This is the valve's drive screw: turned by hand, it pushes a stem down through a ball with 560 N. Heights are from its lower end, valve shut; it rises 4.13 mm.

- Stem head: 6.0 mm across, reaching up to 4.9 mm. A round groove at 2.5 mm, 2.5 mm wide and 3.5 mm across at its root, leaves room for the pins below.
- Ball: 6 mm, hardened, centre at 7.05 mm.
- Two 2 × 10 mm spring pins cross the screw at 2.5 mm, axes 3.0 mm off centre, to catch the head.
- 316 bonnet: 13.5 mm bore, then a 118° cone with its apex at 16.04 mm, which must stop the rise. Throat 8.5 mm from 13.5 to 22.9 mm; thread 5/16-40 from 23.3 to 36.8 mm.
- Lock screw: 3.5 mm, pressing sideways at 16.3 mm in any position.
- Bushing: 7.0 mm bore, 36.8 to 56.8 mm. Its 6.35 mm screw at 42.8 mm ends 2.3 mm off the axis and drives this piece.

It is greased and sees no process gas. 3,000 yearly.

A screw running under load in a 316 thread should be harder than the thread and of another steel. I choose 420, turned, then hardened and ground on shank and journal.

The lower end is a cup, 12.7 mm outside and 6.1 mm inside, with a drilled cone for the ball and two cross holes for the pins. Its shoulder has the same 118° slope as the bonnet's cone and meets it after 4.13 mm.

Above it is a journal of 8.45 mm, with 0.05 mm of play in the throat. It runs up to 18.4 mm, so the lock screw lands on it at both ends of travel and never on the thread.

The thread is 15.3 mm long and keeps at least 12.3 mm engaged, about 1.5 diameters. The shank above is 6.95 mm, below the thread's root, so bonnet and bushing pass over it. A 16 mm long flat, 2.3 mm off the axis, takes the bushing's screw.

The model, in build123d:

```python
"""Actuator."""

from math import radians, sin, tan
from build123d import *

DRIVE_THREAD = 7.94
PLAY, EDGE = 0.05, 0.3  # off the shaft of a slip fit; broken edges
POINT = 118  # drill points, which also form the ball's seats and the backstop
SLOPE = tan(radians(90 - POINT / 2))
NECK_Z = 29.6
RECESS = 0.4
SEAT_Z = 9.7
GASKET_T = 0.8
CRUSH = 0.02  # the gasket in the valve's body yields so far on each side when clamped
SLEEVE_L = 7.5
LIP_T = 0.5
BELLOWS_SHUT = 35.6
STEM_FLANGE_T = 1.2
HEAD_D = 6
HEAD_L = 5.3
HEAD_SEAT_D = 4.5
GROOVE_DOWN = 2.4
LAND_L = 4
LAND_GAP = 3.2
BALL_D = 6
PIN_D = 2
PIN_UP = 2.5
CUP_D, CUP_H, CUP_BORE, JOURNAL_TO = 12.7, 8.1, 6.1, 18.4  # the journal runs in the bonnet's throat and bears the lock screw
SPINDLE_D, ACTUATOR_L, DRIVE_FROM, DRIVE_TO, FLAT, FLAT_L = 7, 54.5, 20.4, 35.7, 2.3, 16
THROAT_D = 8.5
GASKET_Z = NECK_Z - RECESS  # the floor of its recess
RING_Z = GASKET_Z + GASKET_T - 2 * CRUSH
BELLOWS_Z = RING_Z - SLEEVE_L + LIP_T
STEM_Z = SEAT_Z + LAND_GAP + LAND_L
STEM_FLANGE = BELLOWS_Z + BELLOWS_SHUT - STEM_Z
STEM_L = STEM_FLANGE + STEM_FLANGE_T + HEAD_L
BALL_TO_APEX = BALL_D / 2 / sin(radians(POINT / 2))
BALL_Z = STEM_Z + STEM_L - HEAD_SEAT_D / 2 * SLOPE + BALL_TO_APEX
ACTUATOR_Z = STEM_Z + STEM_L - GROOVE_DOWN - PIN_UP
CUP_APEX = BALL_Z + BALL_TO_APEX - ACTUATOR_Z
SPINDLE_R, JOURNAL_R = (SPINDLE_D - PLAY) / 2, (THROAT_D - PLAY) / 2
SPINDLE = [(SPINDLE_R - EDGE, ACTUATOR_L), (SPINDLE_R, ACTUATOR_L - EDGE), (SPINDLE_R, DRIVE_TO + 0.5)]
DRIVE = [(DRIVE_THREAD / 2, DRIVE_TO), (DRIVE_THREAD / 2, DRIVE_FROM)]
DRIVE_RELIEF = [(SPINDLE_R, DRIVE_FROM - 0.6), (SPINDLE_R, JOURNAL_TO + EDGE), (JOURNAL_R - EDGE, JOURNAL_TO + EDGE)]
JOURNAL = [(JOURNAL_R, JOURNAL_TO), (JOURNAL_R, CUP_H + (CUP_D / 2 - JOURNAL_R) * SLOPE)]
CUP = [(CUP_D / 2, CUP_H), (CUP_D / 2, 0)]
UP = (Align.CENTER, Align.CENTER, Align.MIN)


def turned(outline, plane=Plane.XZ, mode=Mode.ADD):
    """Revolves an outline, closed to the axis at both ends, about the plane's upright axis."""
    ends = [(0, z) for r, z in (outline[-1], outline[0]) if r]
    with BuildSketch(plane) as section:
        Polygon(*outline, *ends, align=None)
    revolve(section.sketch, Axis(plane.origin, plane.y_dir), mode=mode)


def drilled(d, mouth, apex):
    """The outline of a hole that ends in the drill's point."""
    return [(d / 2, mouth), (d / 2, apex + d / 2 * SLOPE * (1 if mouth > apex else -1)), (0, apex)]


def radial(radius, z, turn=0):
    """A place on a cylinder, so many degrees from the front, with its own z pointing outward."""
    return Rot(0, 0, turn) * Pos(0, -radius, z) * Rot(90, 0, 0)


with BuildPart() as actuator:
    turned(SPINDLE + DRIVE + DRIVE_RELIEF + JOURNAL + CUP)
    turned(drilled(CUP_BORE, 0, CUP_APEX), mode=Mode.SUBTRACT)
    with Locations(*[Location((x, 0, PIN_UP), (90, 0, 0)) for x in (-HEAD_D / 2, HEAD_D / 2)]):
        Cylinder(PIN_D / 2, CUP_D, mode=Mode.SUBTRACT)
    with Locations(radial(FLAT, ACTUATOR_L - FLAT_L / 2)):
        Box(SPINDLE_D, FLAT_L, SPINDLE_D, align=UP, mode=Mode.SUBTRACT)

result = actuator.part
```
